The last gear of a micro servo turns the arm and the feedback potentiometer. z 0 is the servo's mounting face, on the gear's axis.

- Drive: a 9-tooth pinion in glass-filled nylon, module 0.3, 20°, shift 0.6, tip radius 1.78, 5.2 mm away on the -x side, from z 1.45 to 5.0. Ratio 24:9.
- Below: another gear's hub ends at z 1.60, and the pinion's own wheel, 4.22 mm in radius, ends at z 1.45. The potentiometer's 1.1 mm shaft ends at z 4.7 and has a flat 0.3 deep from z 3.0, which faces +x at neutral. Nothing may press on its tip.
- Case: room of 4.3 mm radius, roof at z 5.05, then a 4.5 mm bearing to z 7.2. A groove in the roof, radius 3.1 to 4.3, up to z 6.3, runs 105° each side of +x; its ends must stop the gear at 90° each way.
- Arm: standard spline, 20 teeth, 4 mm, from z 7.7 to 10.2, with an optional 2 mm screw.

Stall torque is 0.12 N m, bearing load 38 N. We make 20,000 a year.

Teeth, journal and spline must run true to each other, so I mould them as one piece, in one half of the tool. The material is glass-filled PBT: it takes the 72 MPa or so at the tooth root, and it is unlike the nylon pinion.

The 24-tooth wheel has a 3.2 mm face, from z 1.65. A shoulder ends 0.1 mm under the roof, and a 4.44 mm journal leaves 0.06 mm of play in the bearing.

The lug is 30° wide, which turns the 210° groove into 90° each way. It points to +x at neutral, so it stands among teeth that never reach the pinion.

The shaft's socket pinches the flat by 0.02 mm, to keep play out of the feedback, and leaves 0.3 mm above the tip. A ring-shaped core 2 mm deep brings the wheel's walls to about 1 mm, which limits sinking. A 1.6 mm pilot, 4 mm deep, takes the screw.

The part in CadQuery (millimetres):

```python
"""Output gear."""

from math import acos, cos, pi, radians, sin, tan
import cadquery as cq

INSIDE_R = 0.3
LEAD_IN = 0.2
MESHES = [(0.15, 10, 54), (0.2, 10, 41), (0.25, 9, 31), (0.3, 9, 24)]  # module, pinion, wheel, from the motor on
MOTOR_X, PIN_X, OUTPUT_X = -5.1, -0.2, 5
CENTRES = [PIN_X - MOTOR_X] + 3 * [OUTPUT_X - PIN_X]
PRESSURE_ANGLE, TIP_CLEARANCE = 20, 0.05
BACKLASHES = [0.045, 0.03, 0.02, 0.015]  # as moulded; the fast meshes leave their nylon room to swell, the last keeps the horn tight
PINION_SHIFTS = [0.75, 0.5, 0.8, 0.6]
TIP_RADII = [(0.97, 4.25), (1.28, 4.35), (1.51, 4.22), (1.78, 4.03)]  # pinion, wheel
GEAR_Z = [-2.75, -1.85, -0.55, 1.65]  # undersides of the first, second, third and output gear
WHEEL_FACE = [0.7, 1.1, 2, 3.2]
GEAR_ROOF_Z = 5.05
END_PLAY = 0.05
JOURNAL_PLAY = 0.06
BEARING_D = 4.5  # reamed
SHOULDER_D, SHOULDER_Z, JOURNAL_D = 5.8, GEAR_ROOF_Z - 2 * END_PLAY, BEARING_D - JOURNAL_PLAY
SPLINE_D, SPLINE_ROOT, SPLINE_TEETH, SPLINE_Z, SPLINE_TOP = 4, 3.6, 20, 7.4, 10.2  # 20-tooth micro servo spline
HORN_PILOT_D, HORN_PILOT_Z = 1.6, 6.2
WHEEL_CORE_D, WHEEL_HUB_D, WHEEL_CORE_DEPTH = 4.6, 3, 2
GATES, GATE_R, DIMPLE_D, DIMPLE_DEPTH = 3, 2.6, 1.1, 0.25  # the dimples keep the gates' marks off the next wheel
LUG_ANGLE = 30
LUG_RADII = (3.2, 4.15)
LUG_Z = 6.1
POT_SHAFT_D = 1.1
POT_FLAT = 0.3
POT_FLAT_Z = 3
POT_TIP_Z = 4.7
FLAT_GRIP, SHAFT_END_ROOM = 0.02, 0.3  # the socket pinches the flat, and stays clear of the shaft's tip


def level(z):
    return cq.Workplane("XY", origin=(0, 0, z))


def polar(radius, angle):
    return radius * cos(angle), radius * sin(angle)


def involute(angle):
    return tan(angle) - angle


def gear_outline(plane, module, teeth, shift, backlash, tip_r, root_r):
    """Involute teeth with round roots; one tooth points along +x."""
    pressure = radians(PRESSURE_ANGLE)
    base_r, foot_r = module * teeth / 2 * cos(pressure), root_r + 0.25 * module
    half = (pi / 2 + 2 * shift * tan(pressure) - backlash / 2 / module) / teeth + involute(pressure)

    def flank(radius):
        return half - involute(acos(min(base_r / radius, 1)))

    radii = [foot_r + (tip_r - foot_r) * k / 6 for k in range(7)]
    step = 2 * pi / teeth
    outline = plane.moveTo(*polar(foot_r, -flank(foot_r)))
    for middle in (k * step for k in range(teeth)):
        rising = [polar(r, middle - flank(r)) for r in radii]
        falling = [polar(r, middle + flank(r)) for r in reversed(radii)]
        outline = (
            outline.spline(rising[1:], includeCurrent=True)
            .threePointArc(polar(tip_r, middle), falling[0])
            .spline(falling[1:], includeCurrent=True)
            .threePointArc(polar(root_r, middle + step / 2), polar(foot_r, middle + step - flank(foot_r)))
        )
    return outline.close()


def wheel_outline(plane, mesh):
    module, pinion, teeth = MESHES[mesh]
    mate_r, tip_r = TIP_RADII[mesh]
    pressure = radians(PRESSURE_ANGLE)
    working = acos(module * (pinion + teeth) / 2 * cos(pressure) / CENTRES[mesh])
    both_shifts = (involute(working) - involute(pressure)) * (pinion + teeth) / 2 / tan(pressure)
    return gear_outline(plane, module, teeth, both_shifts - PINION_SHIFTS[mesh], BACKLASHES[mesh], tip_r, CENTRES[mesh] - mate_r - TIP_CLEARANCE)


def serration(plane, root_d, crest_d, teeth):
    tooth = ((root_d, -0.38), (crest_d, -0.12), (crest_d, 0.12), (root_d, 0.38))
    return plane.polyline([polar(d / 2, (k + part) * 2 * pi / teeth) for k in range(teeth) for d, part in tooth]).close()


def sector(plane, inner, outer, start, end):
    a, b, middle = radians(start), radians(end), radians(start + end) / 2
    return (
        plane.moveTo(*polar(inner, a))
        .lineTo(*polar(outer, a))
        .threePointArc(polar(outer, middle), polar(outer, b))
        .lineTo(*polar(inner, b))
        .threePointArc(polar(inner, middle), polar(inner, a))
        .close()
    )


def gate_dimples():
    dimple = cq.Solid.makeCone(DIMPLE_D / 2, DIMPLE_D / 2 - DIMPLE_DEPTH / 2, DIMPLE_DEPTH)
    return level(GEAR_Z[3]).polarArray(GATE_R, 0, 360, GATES).eachpoint(lambda loc: dimple.moved(loc), True)


def output_gear_room():
    """The keyed socket for the potentiometer's shaft, and the ring that cores out the wheel."""
    core = (
        level(GEAR_Z[3])
        .circle(WHEEL_CORE_D / 2)
        .circle(WHEEL_HUB_D / 2)
        .extrude(WHEEL_CORE_DEPTH)
        .faces(">Z")
        .edges()
        .fillet(INSIDE_R)
    )
    flat_x, flat_z = POT_SHAFT_D / 2 - POT_FLAT - FLAT_GRIP, POT_FLAT_Z + LEAD_IN
    flat = (
        cq.Workplane("XZ")
        .polyline([
            (flat_x, flat_z + LEAD_IN),
            (flat_x + LEAD_IN, flat_z),
            (flat_x + 2 * POT_FLAT, flat_z),
            (flat_x + 2 * POT_FLAT, flat_z + POT_TIP_Z),
            (flat_x, flat_z + POT_TIP_Z),
        ])
        .close()
        .extrude(POT_SHAFT_D, both=True)
    )
    socket = (
        level(GEAR_Z[3])
        .circle(POT_SHAFT_D / 2)
        .extrude(POT_TIP_Z + SHAFT_END_ROOM - GEAR_Z[3])
        .union(cq.Workplane(obj=cq.Solid.makeCone(POT_SHAFT_D / 2 + LEAD_IN, POT_SHAFT_D / 2, LEAD_IN, cq.Vector(0, 0, GEAR_Z[3]))))
        .cut(flat)
    )
    return core.union(gate_dimples()).union(socket)


wheel_top = GEAR_Z[3] + WHEEL_FACE[3]
spline_chamfer = cq.Solid.makeCone(
    SPLINE_ROOT / 2 - END_PLAY + SPLINE_D, SPLINE_ROOT / 2 - END_PLAY, SPLINE_D, cq.Vector(0, 0, SPLINE_TOP - SPLINE_D)
)
spline = (
    serration(level(SPLINE_Z), SPLINE_ROOT, SPLINE_D, SPLINE_TEETH)
    .extrude(SPLINE_TOP - SPLINE_Z)
    .intersect(cq.Workplane(obj=spline_chamfer))
)
gear = (
    wheel_outline(level(GEAR_Z[3]), 3)
    .extrude(WHEEL_FACE[3])
    .union(level(wheel_top).circle(SHOULDER_D / 2).extrude(SHOULDER_Z - wheel_top))
    .union(level(wheel_top).circle(JOURNAL_D / 2).extrude(SPLINE_Z - wheel_top))
    .union(spline)
)
# Stop lug; it stands in the teeth that never mesh
gear = gear.union(sector(level(GEAR_Z[3]), *LUG_RADII, -LUG_ANGLE / 2, LUG_ANGLE / 2).extrude(LUG_Z - GEAR_Z[3]))
# Pilot for a 2 mm horn screw
gear = gear.cut(level(HORN_PILOT_Z).circle(HORN_PILOT_D / 2).extrude(SPLINE_TOP - HORN_PILOT_Z))

result = gear.cut(output_gear_room())
```
